Users of a flooded battery cell lower a hose through the filler to draw acid for a density reading. This part lies below the filler and keeps the hose off the thin separators between the plates. Sizes are from the cell's centre line, at the height of the separators' top edges.

- It rests on 14 separator edges, at most 12.4 mm apart in x.
- Two lead straps run along x with their undersides at z = 11, from y = ±33 outward. Plate lugs rise to them from y = ±41 outward.
- The straps are cast before this part goes in, from one end of the pack.
- Side spacers then close both ends at x = ±73.3.
- New separators must not float up by more than 1 mm.
- Over 15 years the positive strap rises by up to 10 mm; the negative one stays.
- The hose is at least 8 mm across.
- Up to 16 L/h of gas rises through the part, and water runs down.
- Dilute sulphuric acid, -20 to +50 °C; 20,000 a year.

A perforated channel does three jobs here: it stops the hose, lets gas and water through, and holds the separators down.

The floor is 1.5 mm thick and lies on separator edges no more than 12.4 mm apart. Its 72 holes of 6 mm are too small for the hose. Together they open 72 x 28.3 = 2,040 mm², so 16 L/h of gas passes at only about 2 mm/s.

A flange along each side brings the height to 10.2 mm and reaches under a strap with 0.8 mm of play. The guard is 81 mm wide, 0.5 mm clear of the lugs on each side. Both flanges run straight from end to end, so it slides in after the straps are cast. At 146.1 mm long it has 0.25 mm of play at each spacer.

Once the positive strap has risen, that side of the guard can lift by up to 10.8 mm; the negative strap still holds the other side.

Polypropylene resists the acid, and the part is injection moulded with drafted flanges.

The model, in CadQuery:

```python
"""Plate guard. Keeps the hydrometer off the separators, and holds them down by its flanges under the straps."""

import cadquery as cq

DRAFT = 1
PLAY = 0.5
REST_Z = 31
POSITIVES = 7
SEP_H = 323
TUBE_D, NEG_T, SEP_T = 9, 4.5, 3.4
PLATE_PITCH = TUBE_D + NEG_T + 2 * SEP_T
PACK_L = POSITIVES * PLATE_PITCH + NEG_T
LUG_W = 26
GUARD_L, GUARD_T, GUARD_PLAY, GUARD_HOLE, GUARD_PITCH, GUARD_HOLES = PACK_L - PLAY, 1.5, 0.8, 6, 12, (12, 6)
STRAP_Z = 365
POST_Y = 54
GUARD_W, HEADROOM = 2 * POST_Y - LUG_W - 2 * PLAY, STRAP_Z - REST_Z - SEP_H - GUARD_PLAY

flange_y = (GUARD_W - GUARD_T) / 2

flanges = (
    cq.Workplane("XY")
    .workplane(offset=GUARD_T)
    .pushPoints([(0, -flange_y), (0, flange_y)])
    .rect(GUARD_L, GUARD_T)
    .extrude(HEADROOM - GUARD_T, taper=DRAFT)
)

guard = (
    cq.Workplane("XY")
    .rect(GUARD_L, GUARD_W)
    .rarray(GUARD_PITCH, GUARD_PITCH, *GUARD_HOLES)
    .circle(GUARD_HOLE / 2)
    .extrude(GUARD_T)
    .union(flanges)
)

result = guard
```
